At one end of a jig's jaw, a 12 mm guide rod comes flush with the face, and a hand lever with an M6 stud in the rod's end must lock the rod to the jaw through this part, with up to 2 kN of pull. The jaw's face is an oval 50 x 22 mm with the rod at its centre and an M5 thread 16.5 mm to each side; the rod, whose end has a 0.8 mm chamfer, may shift 2 mm either way along the oval before it is locked, and a 20 mm washer sits under the lever. It is used on building sites, and 5,000 are needed a year.

The lever squeezes this part between its washer and the rod's end. The stud must shift 2 mm each way, so the centre has a slot 6.6 mm wide and 10.6 mm long. That leaves only about 25 mm² of the rod's end in contact, and 2 kN presses on it with some 80 MPa. S355 steel yields at over four times that, and zinc plating protects it against damp.

The load passes straight through the thickness, with little bending, so 2 mm is enough.

Stamping suits a flat part with three holes. The outline follows the jaw's oval 0.5 mm inside its edge, so a small error in position does not leave a steel edge sticking out. The two 5.5 mm screw holes keep over 5 mm of metal to the edge, well clear of tearing in the press.

The part in CadQuery (millimetres):

```python
"""End plate."""

from math import sqrt
import cadquery as cq

M5_CLEAR = 5.5
M6_CLEAR = 6.6
HEAD_H = 22
LOBE_R = 8.5
LOBE_Y = 16.5
SHIFT = 2
END_PLATE_T, END_PLATE_INSET = 2, 0.5


def head_outline(inset=0):
    """The oval of the wide jaw's head: a middle circle and two lobes, joined by tangents."""
    r, lobe = HEAD_H / 2 - inset, LOBE_R - inset
    s = (r - lobe) / LOBE_Y
    c = sqrt(1 - s * s)
    return (
        cq.Workplane("XY")
        .moveTo(-r * s, r * c)
        .threePointArc((0, r), (r * s, r * c))
        .lineTo(LOBE_Y + lobe * s, lobe * c)
        .threePointArc((LOBE_Y + lobe, 0), (LOBE_Y + lobe * s, -lobe * c))
        .lineTo(r * s, -r * c)
        .threePointArc((0, -r), (-r * s, -r * c))
        .lineTo(-LOBE_Y - lobe * s, -lobe * c)
        .threePointArc((-LOBE_Y - lobe, 0), (-LOBE_Y - lobe * s, lobe * c))
        .close()
    )


plate = (
    head_outline(END_PLATE_INSET)
    .extrude(END_PLATE_T)
    .faces(">Z")
    .workplane(origin=(0, 0, END_PLATE_T))
    .slot2D(2 * SHIFT + M6_CLEAR, M6_CLEAR)
    .cutThruAll()
    .faces(">Z")
    .workplane(origin=(0, 0, END_PLATE_T))
    .rarray(2 * LOBE_Y, 1, 2, 1)
    .hole(M5_CLEAR)
)

result = plate
```
